On each side of a four-wheeled rover a suspension rocker swings on a stub shaft. This part carries the shaft's bearings on the body's side plate. Distances run outward from the plate's outer face.

- Plate: 4 mm thick, 46.2 mm hole, four 5.5 mm holes on a 58 mm circle at 45°.
- Two sealed bearings, 20 × 42 × 12, at −3 to 9 and 41 to 53 mm. A 32 mm sleeve parts their inner rings, and a locknut clamps these.
- The shaft's 62 mm flange starts at 55 mm. It has a 6.4 mm wide arc slot at 26 mm radius, whose middle is straight below the axis when the rocker is level. A hardened pin, 6 × 24, held in this part must reach 59 mm to stop the swing at ±25°.
- Load: 662 N upward, 205 mm out.
- Cable glands leave 45 mm radius free.
- Dry, blowing sand.
- Two a year.

The load hangs 158 mm beyond the outer bearing, and the bearings are 44 mm apart. The outer one therefore takes 662 × 202/44 = 3.0 kN, within the roughly 5 kN static rating of this size.

I turn the housing from 6061 bar, with a 42 mm seat from each end. The 37 mm bore left between them gives each outer ring a 2.5 mm shoulder, so the shaft is held both ways without circlips.

The stop pin sets the 62 mm body: its hole at 26 mm radius leaves 2 mm of wall to the bearing seat and 2 mm outside. The hole is 20 mm deep, but the pin is pressed in only 18 mm, so that 6 mm stands out; at the bottom it would stand out only 4 mm.

At the plate, a 46 mm spigot, 4 mm long, centres the part and takes the shear if the screws slip. The flange is 70 mm across and 15 mm thick, which gives the four M5 threads 9 mm of depth without breaking through.

The model, in CadQuery:

```python
"""Pivot housing. z runs outward along the shaft, with the side plate's outer face at z = -85; x points down."""

import cadquery as cq

ROCKER_X = 260
LEAD = 0.5  # lead-in chamfer
PITCH = {3: 0.5, 4: 0.7, 5: 0.8, 6: 1, 8: 1.25, 20: 1.5}

HUB_D = 62
PIVOT_BEARING, PIVOT_BEARING_Z = (20, 42, 12), (-88, -44)  # 6004, sealed
PIVOT_SPIGOT = 46
PIVOT_SCREWS = (29, 45, 360, 4)  # radius, start angle, angle, count
PIVOT_STOP_R, PIVOT_PIN, PIVOT_PIN_DEPTH = 26, (6, 24), 18
BODY_W = 350
_bore, _outer, _wide = PIVOT_BEARING
_face, _wall = PIVOT_BEARING_Z[1] + _wide, BODY_W / 2 - ROCKER_X
# The turned section, as (diameter, z)
PIVOT_HOUSING = [(_outer, _wall - 4), (PIVOT_SPIGOT, _wall - 4), (PIVOT_SPIGOT, _wall), (70, _wall), (70, _wall + 15), (HUB_D, _wall + 15), (HUB_D, _face), (_outer, _face),
                 (_outer, PIVOT_BEARING_Z[1]), (37, PIVOT_BEARING_Z[1]), (37, PIVOT_BEARING_Z[0] + _wide), (_outer, PIVOT_BEARING_Z[0] + _wide)]


def tapped(body, m, depth):
    """Blind tapped holes for the pivot screws: the thread, and the tap drill three pitches deeper."""
    return (
        body.copyWorkplane(cq.Workplane("XY", origin=(0, 0, _wall)))
        .polarArray(*PIVOT_SCREWS)
        .circle(m / 2)
        .cutBlind(depth)
        .copyWorkplane(cq.Workplane("XY", origin=(0, 0, _wall)))
        .polarArray(*PIVOT_SCREWS)
        .circle((m - PITCH[m]) / 2)
        .cutBlind(depth + 3 * PITCH[m])
    )


housing = (
    cq.Workplane("XZ")
    .polyline([(d / 2, z) for d, z in PIVOT_HOUSING])
    .close()
    .revolve(360, (0, 0), (0, 1))
)
# Both end faces, then the rim of the flange
housing = housing.faces("<Z or >Z").edges().chamfer(LEAD)
housing = housing.edges(cq.selectors.RadiusNthSelector(-1)).chamfer(LEAD)

housing = tapped(housing, 5, 9)

# Stop pin
housing = (
    housing.copyWorkplane(cq.Workplane("XY", origin=(0, 0, _face)))
    .pushPoints([(PIVOT_STOP_R, 0)])
    .circle((PIVOT_PIN[0] - 0.02) / 2)
    .cutBlind(-(PIVOT_PIN_DEPTH + 2))
)

result = housing
```
